In a robot hand's drive, a 0.8 mm cord comes level off an upright drum and has to turn straight up. This wheel turns it, with the cord's middle 5 mm from the axis. It runs on a 3 mm pin in an HK0306 needle bearing, 6.5 mm outside and 6 long, between two walls 6.4 mm apart. The peak pull is 300 N. Drums stand on both sides: each is 10.8 mm across with its cord on, its axis 9.95 mm from the pin's and 5 mm along the pin from the cord's plane, and its top is 0.2 mm below the pin's axis. A ceiling lies 6.4 mm above the pin. The yearly need is 3,200.

A cord that turns through 90° at 300 N loads the wheel with 300 × √2 = 424 N, which the needle bearing takes. The bearing is pressed into a 6.48 mm bore.

The drums decide the shape. A plain wheel, 6 mm wide and as large as the rims, would run into them. So only the grooved part is 11.4 mm across, and it is 2.6 mm wide; the rest is a hub of 8.4 mm. The rims then pass the wound drums by 0.2 mm and the hub by 0.7 mm.

The groove's floor is at 4.6 mm radius and 1.5 mm wide, between rims of 0.55 mm that stand 0.3 mm above the cord. The hub is as long as the bearing, and leaves 0.2 mm to each wall. All of it is round, so it is turned from 7075 bar.

The part in FreeCAD (millimetres):

```python
"""Guide pulley. The pin's axis, which lies level in the drive, is z here, and the cord's plane is z = 0."""

import FreeCAD as App
import Part
from FreeCAD import Vector

LEAD_IN = 0.3
CORD = 0.8
NEEDLE_W = 6
NEEDLE_SEAT = 6.48
GUIDE_R = 5
GUIDE_RIM_R = 5.7
GUIDE_HUB_R = 4.2
GUIDE_W = 2.6
GUIDE_RIM = 0.55


def cylinder(r, height):
    return Part.makeCylinder(r, height, Vector(0, 0, -height / 2))


def bore(d, depth):
    """The room of a hole below z = 0, with a lead-in."""
    r, top = d / 2, d / 2 + LEAD_IN
    hole = Part.makeCylinder(r, depth, Vector(0, 0, -depth))
    lead_in = Part.makeCone(r, top, top - r, Vector(0, 0, r - top))
    return hole.fuse(lead_in)


GUIDE_PULLEY = (GUIDE_W, GUIDE_R, GUIDE_RIM_R, GUIDE_RIM, NEEDLE_SEAT, NEEDLE_W)


def pulley(width, cord_r, rim_r, rim, seat, hub):
    wheel = cylinder(rim_r, width).fuse(cylinder(GUIDE_HUB_R, hub))
    groove_w = width - 2 * rim
    groove = cylinder(rim_r + 1, groove_w).cut(cylinder(cord_r - CORD / 2, groove_w))
    wheel = wheel.cut(groove)
    wheel = wheel.cut(bore(seat, hub).translated(Vector(0, 0, hub / 2)))
    return wheel.removeSplitter()


result = pulley(*GUIDE_PULLEY)
Part.show(result)
```
